- Swinging block of a robot's wrist. It holds mitre gears, 21.3 mm across, where the crosswise bend axis meets the twist axis: the datum.
- Fork: 64 wide, open to 59 behind the datum. Swing 135° each way.
- Bend bearings: near 40 × 52 × 7, far 30 × 42 × 7, outer faces 31 from the middle.
- Bend reducer's cup: seat 17.5 to the near side, boss 23, centring spigot 10.98, six M4 on 17; needs a 37.5 bore round it.
- Nose: face 37 ahead, 62 square, spigot 58.96 × 2, M4 at ±25. Its reducer, 50 across, reaches back to 31.
- Twist shaft bearing 15 × 24 × 5, from 22 to 27 ahead, under a plate 38 across with three M3 on 31.
- Setting pin, 3 across: with the wrist straight it drops through the fork's far side 4 deep into the block, 20.15 ahead of the datum and 20.15 below it.
- Packed with grease; twist reducer to be greased from outside.
- 27 N m peak about the bend axis.
- 1,500 a year.

Bores from three sides must meet at one point, and almost every surface is a seat. A casting would need all that machining anyway, so the housing is milled from a solid 6061-T6 block, about 70 × 66 × 62 mm.

- Width 62 mm leaves 1 mm each side in the fork. The back is round, radius 33, and the front corners lie 49 mm from the bend axis, clear of the fork's root at 59.
- The bend bearings sit in the outer faces, 55 mm apart between centres, as wide as the fork allows. Their seats, 51.98 and 41.98 mm, are press fits.
- A 6 mm web carries the cup. At 27 N m its screws must hold 27 / 0.0085 = 3.2 kN; six M4 at 6.4 kN and friction 0.15 hold 5.8.
- The far side opens to a 30.5 mm room for the mitre gears.
- The front bore steps down from the nose's spigot to the shaft bearing, all cut in one setting.
- An M3 hole on top takes grease.

The part in CadQuery (millimetres):

```python
"""Wrist housing."""

import math
import cadquery as cq

LEAD = 0.5  # lead-in chamfer of seats and spigots
PITCH = {2.5: 0.45, 3: 0.5, 4: 0.7, 5: 0.8, 6: 1, 8: 1.25, 10: 1.5}
SPLINE_D = 50
FLEX_DEPTH = 18.5
FLEX_ROOM = 37.5
FLEX_BOSS = 23
FLEX_BORE = 11
FLEX_PCD = 17
BEARINGS = {"6812": (60, 78, 10), "6808": (40, 52, 7), "6806": (30, 42, 7), "6703": (17, 23, 4), "6802": (15, 24, 5), "6901": (12, 24, 6), "688": (8, 16, 5), "684": (4, 9, 4)}
AT_JOINTS = ("6812", "6808", "6806")
SLIP = 0.02
SEATS = {name: (round(0.9996 * outer, 2) if name in AT_JOINTS else outer + SLIP, wide) for name, (_, outer, wide) in BEARINGS.items()}  # N7 where pressed
NIP = 0.1
BACKING = 0.3  # behind a sliding ring that nothing else shuts in, a face of the other link stands this far off
ZERO_DEPTH = 4
J5_SPLINE = 36
J5_ZERO = (28.5, 135)
WRIST_HALF, WRIST_R, WRIST_FACE, WRIST_WEB, WRIST_ROOM, WRIST_PLUG_X = 31, 33, -37, 6, 34, -32
SNOUT_SQUARE = 62
SNOUT_SCREW = 25
SNOUT_WAIST = 59
RETAINER_D = 38
RETAINER_PCD = 31
MITRE_SEAT = 22
X = (1, 0, 0)
Y = (0, 1, 0)


def at(origin, out):
    """A plane whose z points out of a face."""
    return cq.Plane(origin=origin, xDir=Y if abs(out[0]) > 0.99 else X, normal=out)


def polar(radius, degrees):
    return radius * math.cos(math.radians(degrees)), radius * math.sin(math.radians(degrees))


def circle_of(pcd, count, start=0):
    return [polar(pcd / 2, start + 360 * k / count) for k in range(count)]


def pins(place, points, d, depth):
    """Cylinders from just above the face at place down to depth."""
    return cq.Workplane(place).workplane(offset=0.6).pushPoints(points).circle(d / 2).extrude(-(depth + 0.6))


def drill(body, place, points, d, depth, kind="plain"):
    """Cuts a set of holes into body. A blind thread has three pitches of core hole under it."""
    body = body.cut(pins(place, points, d, depth))
    if kind == "tapped":
        body = body.cut(pins(place, points, d - PITCH[d], depth + 3 * PITCH[d]))
    if kind == "reamed blind":
        body = body.cut(pins(place, points, d - 0.2, depth + 1))
    return body


def bore(place, *steps):
    """What a boring tool takes from the face at place: (diameter, depth) steps, each with its lead-in."""
    points, top = [(0, 4), (steps[0][0] / 2 + LEAD, 4)], 0
    for d, depth in steps:
        points += [(d / 2 + LEAD, -top), (d / 2, -top - LEAD), (d / 2, -depth)]
        top = depth
    points.append((0, -top))
    tool = cq.Workplane("XZ").polyline(points).close().revolve(360, (0, 0), (0, 1))
    return cq.Workplane(obj=tool.val().moved(place.location))


SNOUT_BACK = -WRIST_FACE
SNOUT_SCREWS = [(x, y) for x in (-SNOUT_SCREW, SNOUT_SCREW) for y in (-SNOUT_SCREW, SNOUT_SCREW)]
WRIST_OUT = FLEX_DEPTH - J5_SPLINE
WRIST_FRONT, WRIST_PAD = at((WRIST_FACE, 0, 0), (-1, 0, 0)), at((0, WRIST_OUT, 0), (0, -1, 0))
WRIST_NEAR, WRIST_FAR = at((0, -WRIST_HALF, 0), (0, -1, 0)), at((0, WRIST_HALF, 0), Y)
RETAINER_Z = MITRE_SEAT + BEARINGS["6802"][2]
WRIST_BORES = {
    "near": (WRIST_NEAR, SEATS["6808"], (FLEX_ROOM, WRIST_HALF + WRIST_OUT), (FLEX_BORE, WRIST_HALF + WRIST_OUT + WRIST_WEB + 0.5)),
    "far": (WRIST_FAR, SEATS["6806"], (WRIST_ROOM + 4, 12), (WRIST_ROOM - 3.5, WRIST_HALF - WRIST_OUT - WRIST_WEB)),
    "front": (WRIST_FRONT, (SNOUT_WAIST, 2.3), (SPLINE_D + 1, 6.5), (RETAINER_D + 1, SNOUT_BACK - RETAINER_Z + NIP), (SEATS["6802"][0], SNOUT_BACK - MITRE_SEAT), (22, 29)),
}
WRIST_SHOULDER, RING_RELIEF = at((0, BEARINGS["6808"][2] - WRIST_HALF, 0), (0, -1, 0)), 48
high = SNOUT_SQUARE / 2 + 1
WRIST_TOP = at((WRIST_PLUG_X, 0, high), (0, 0, 1))
WRIST_HOLES = {
    "cup": (WRIST_PAD, circle_of(FLEX_PCD, 6), 4, WRIST_WEB),
    "zero": (WRIST_FAR, [polar(*J5_ZERO)], 3, ZERO_DEPTH, "reamed blind"),
    "nose": (WRIST_FRONT, SNOUT_SCREWS, 4, 8, "tapped"),
    "retainer": (at((NIP - RETAINER_Z, 0, 0), (-1, 0, 0)), circle_of(RETAINER_PCD, 3, 90), 3, 5, "tapped"),
    "plug seat": (WRIST_TOP, [(0, 0)], 6.5, 0.2),
    "plug": (WRIST_TOP, [(0, 0)], 3, 7),  # grease for the twist reducer
}

touch = math.degrees(math.atan2(high, WRIST_FACE) - math.acos(WRIST_R / math.hypot(high, WRIST_FACE)))
wrist = (
    cq.Workplane("XZ", origin=(0, WRIST_HALF, 0))
    .moveTo(*polar(WRIST_R, -touch))
    .threePointArc((WRIST_R, 0), polar(WRIST_R, touch))
    .lineTo(WRIST_FACE, high)
    .lineTo(WRIST_FACE, -high)
    .close()
    .extrude(2 * WRIST_HALF)
)
for seats in WRIST_BORES.values():
    wrist = wrist.cut(bore(*seats))

# relief: the housing stands just off the near bearing's inner ring, and keeps it from sliding in
wrist = wrist.cut(cq.Workplane(WRIST_SHOULDER).circle(RING_RELIEF / 2).extrude(-BACKING))

# relief under the cup's diaphragm
wrist = wrist.cut(cq.Workplane(WRIST_PAD).circle(FLEX_ROOM / 2).circle(FLEX_BOSS / 2).extrude(-1))

for holes in WRIST_HOLES.values():
    wrist = drill(wrist, *holes)

result = wrist
```
